This piece joins an ER16 collet to a CAT40 spindle. Positions in mm ahead of the gauge line.

- Taper: 7:24, 44.45 across at 0, back to -68.25.
- Flange: 63.5 across, 3.175 to 19.05; 60 degree groove at 11.11, 72.72 over 7.145 pins.
- Key slots: 16.38 wide, floors 22.61 and 25.02 off axis, +0/-0.38.
- Pull stud: 5/8-11, 28.4 deep from the rear, pulling 12 kN.
- Collet seat: 8 degrees a side, mouth 16 at 59.7, 22 of room; 10 mm shanks pass.
- Nut: M22x1.5, 28 across, rear edge between 51 and 46.5, thrust 16 kN.
- Stop screw: M10x1.5, 25 long, rear 16 threaded; tip 13 to 30 behind the mouth, 6 engaged.
- Coolant from stud to collet; chips outside.
- Side force 1,000 N at 70.
- Seat run-out 0.01; unbalance 1.5 g mm at 8,000 rpm.
- From 25 forward, 32 across at most.
- 6,000 a year.

Cut from 65 mm bar, this shape would turn 3.4 kg of steel into less than 1 kg, so at 6,000 a year it is forged in 42CrMo4. It is then turned, slotted, hardened, blackened and ground. Seat and nose thread are ground in one holding from the taper, to keep the run-out down.

The nose is 28 across to match the nut, with a 5 mm fillet at the flange. A relief 3 wide and 19.7 across lets the thread wheel run out. Its 181 mm² carry the nut's 16 kN at 88 MPa.

The seat runs into a 10.5 throat, which passes a 10 mm shank and the stop screw. M10 thread follows from 32 to 58 behind the mouth: 6 mm of the screw stay in it at its foremost, and 3 are left for the tap's lead at its rearmost. An 8.5 passage links it to the stud port.

The unequal slots leave 114 g mm. A hole 10 across and 9.1 deep in the shallow floor removes it.

CAD program (build123d, mm):

```python
"""Body."""

from math import radians, sqrt, tan
from build123d import *

TAN30 = tan(radians(30))
GAUGE_D, TAPER, TAIL_Z, TAIL_R = 44.45, 7 / 24, -68.25, 1
TAIL_D = GAUGE_D + TAPER * TAIL_Z
NECK_D, NECK_Z, NECK_R = 43.4, 1, 1
FLANGE_D, FLANGE_BACK, FLANGE_FRONT, FLANGE_CHAMFER = 63.5, 3.175, 19.05, 0.6
GROOVE_Z, ROOT_D, ROOT_W = (FLANGE_BACK + FLANGE_FRONT) / 2, 56.36, 3.75
PIN_D, OVER_PINS = 7.145, 72.72  # gauge pins in the 60 degree groove
VEE_APEX_D = OVER_PINS - 3 * PIN_D
VEE_W, VEE_FOOT_D = (FLANGE_D - VEE_APEX_D) * TAN30, VEE_APEX_D + ROOT_W / TAN30
SLOT_W, SLOT_R, SLOT_CHAMFER, FLOOR_CHAMFER, SHALLOW_FLOOR, DEEP_FLOOR = 16.38, 1, 0.8, 0.4, 24.85, 22.5
SLOT_LIP = sqrt(FLANGE_D ** 2 - SLOT_W ** 2) / 2
WALL_END, LEAD_IN = FLANGE_FRONT - GROOVE_Z - SLOT_CHAMFER, 3 * SLOT_CHAMFER  # the lead-ins run on past the flange
SLOT_WALL = [(-WALL_END - LEAD_IN, SLOT_W / 2 + LEAD_IN), (-WALL_END, SLOT_W / 2), (WALL_END, SLOT_W / 2),
             (WALL_END + LEAD_IN, SLOT_W / 2 + LEAD_IN)]
BALANCE_D = 10
BALANCE_DEPTH = 9.1  # makes up for the unequal slots
CENTRE_D, PILOT_D, PILOT_L = 17.4, 16.4, 4.78
STUD_D, STUD_PITCH, STUD_FULL_DEPTH, STUD_DRILL, STUD_DRILL_DEPTH = 15.875, 25.4 / 11, 30, 13.5, 44.5
STUD_DEPTH = STUD_FULL_DEPTH + 3 * STUD_PITCH  # with the tap's lead beyond the full thread
NOSE_D, NOSE_R, SHOULDER_Z, SHOULDER_CHAMFER = 28, 5, 44.5, 1
THREAD_D = 22
RELIEF_D = 19.7
RELIEF_W = 3
RELIEF_R = 1
THREAD_CHAMFER = (THREAD_D - RELIEF_D) / 2
THREAD_Z = SHOULDER_Z + RELIEF_W + THREAD_CHAMFER / TAN30
NOSE_END, SEAT_D, SEAT_ANGLE, THROAT_D, THROAT_DEPTH = 59.7, 16, 8, 10.5, 32  # the throat takes a 10 shank
STOP_D = 10
STOP_DEPTH = 58
PASSAGE_D = 8.5


def corner(sketch, d, z):
    """The corner of a half section at that diameter and height."""
    return sketch.vertices().sort_by_distance((d / 2, z))[0]


def half_section(*points, mode=Mode.ADD):
    """A turned outline through (diameter, z) points."""
    Polygon(*[(d / 2, z) for d, z in points], align=None, mode=mode)


def drill_point(d, z):
    """The 118 degree point that ends a hole drilled upward to z."""
    with Locations((0, 0, z)):
        Cone(d / 2, 0, d / 2 / tan(radians(59)), align=(Align.CENTER, Align.CENTER, Align.MIN), mode=Mode.SUBTRACT)


with BuildPart() as body:
    with BuildSketch(Plane.XZ) as outside:
        half_section((0, TAIL_Z), (TAIL_D, TAIL_Z), (GAUGE_D, 0), (NECK_D, NECK_Z), (NECK_D, FLANGE_BACK),
                     (FLANGE_D, FLANGE_BACK), (FLANGE_D, FLANGE_FRONT), (NOSE_D, FLANGE_FRONT),
                     (NOSE_D, SHOULDER_Z), (RELIEF_D, SHOULDER_Z), (RELIEF_D, SHOULDER_Z + RELIEF_W),
                     (THREAD_D, THREAD_Z), (THREAD_D, NOSE_END), (0, NOSE_END))
        fillet(corner(outside, TAIL_D, TAIL_Z), TAIL_R)
        fillet(corner(outside, NECK_D, FLANGE_BACK), NECK_R)
        fillet(corner(outside, NOSE_D, FLANGE_FRONT), NOSE_R)
        fillet(corner(outside, RELIEF_D, SHOULDER_Z), RELIEF_R)
        chamfer([corner(outside, FLANGE_D, z) for z in (FLANGE_BACK, FLANGE_FRONT)], FLANGE_CHAMFER)
        chamfer(corner(outside, NOSE_D, SHOULDER_Z), SHOULDER_CHAMFER)
        chamfer(corner(outside, THREAD_D, NOSE_END), THREAD_CHAMFER)
        flank = [(ROOT_D, ROOT_W / 2), (VEE_FOOT_D, ROOT_W / 2), (FLANGE_D, VEE_W / 2)]
        half_section(*[(d, GROOVE_Z - w) for d, w in flank], *[(d, GROOVE_Z + w) for d, w in flank[::-1]],
                     mode=Mode.SUBTRACT)
    revolve(axis=Axis.Z)

    # Collet seat, stop screw's thread and coolant passage
    with Locations((0, 0, NOSE_END)):
        Hole(PASSAGE_D / 2)
        Hole(STOP_D / 2, STOP_DEPTH)
        CounterSinkHole(THROAT_D / 2, SEAT_D / 2, THROAT_DEPTH, 2 * SEAT_ANGLE)

    # Port for the pull stud
    with Locations(Plane((0, 0, TAIL_Z), z_dir=(0, 0, -1))):
        CounterSinkHole(PILOT_D / 2, CENTRE_D / 2, PILOT_L, 60)
        Hole(STUD_D / 2, STUD_DEPTH)
        Hole(STUD_DRILL / 2, STUD_DRILL_DEPTH)
    drill_point(STUD_DRILL, TAIL_Z + STUD_DRILL_DEPTH)

    # Drive slots with lead-ins for the keys, chamfered at the rim and the floor's front edge
    for way, floor in (1, SHALLOW_FLOOR), (-1, DEEP_FLOOR):
        with BuildPart(mode=Mode.SUBTRACT) as slot:
            with BuildSketch(Plane((way * floor, 0, GROOVE_Z), x_dir=(0, 0, 1), z_dir=(way, 0, 0))):
                Polygon(*[(u, -v) for u, v in SLOT_WALL], *SLOT_WALL[::-1], align=None)
            extrude(amount=SLOT_W)
            fillet(slot.edges().group_by(Axis((0, 0, 0), (way, 0, 0)))[0].filter_by(Axis.Y, reverse=True), SLOT_R)
        with BuildSketch(Plane.XY.offset(FLANGE_FRONT - FLOOR_CHAMFER)), Locations((way * (floor + SLOT_W / 2), 0)):
            RectangleRounded(SLOT_W, SLOT_W - 2 * SLOT_CHAMFER, SLOT_R)
        extrude(amount=FLOOR_CHAMFER, taper=-45, mode=Mode.SUBTRACT)
    with BuildSketch(Plane.XY.offset(FLANGE_FRONT)), PolarLocations(SLOT_LIP, 2):
        Trapezoid(SLOT_W + 4 * SLOT_CHAMFER, 2 * SLOT_CHAMFER, 45, rotation=90)
    extrude(amount=FLANGE_BACK - FLANGE_FRONT, mode=Mode.SUBTRACT)

    # Balancing hole in the shallow slot
    with Locations(Plane((SHALLOW_FLOOR, 0, GROOVE_Z), z_dir=(1, 0, 0))):
        Hole(BALANCE_D / 2, BALANCE_DEPTH)

result = body.part
```
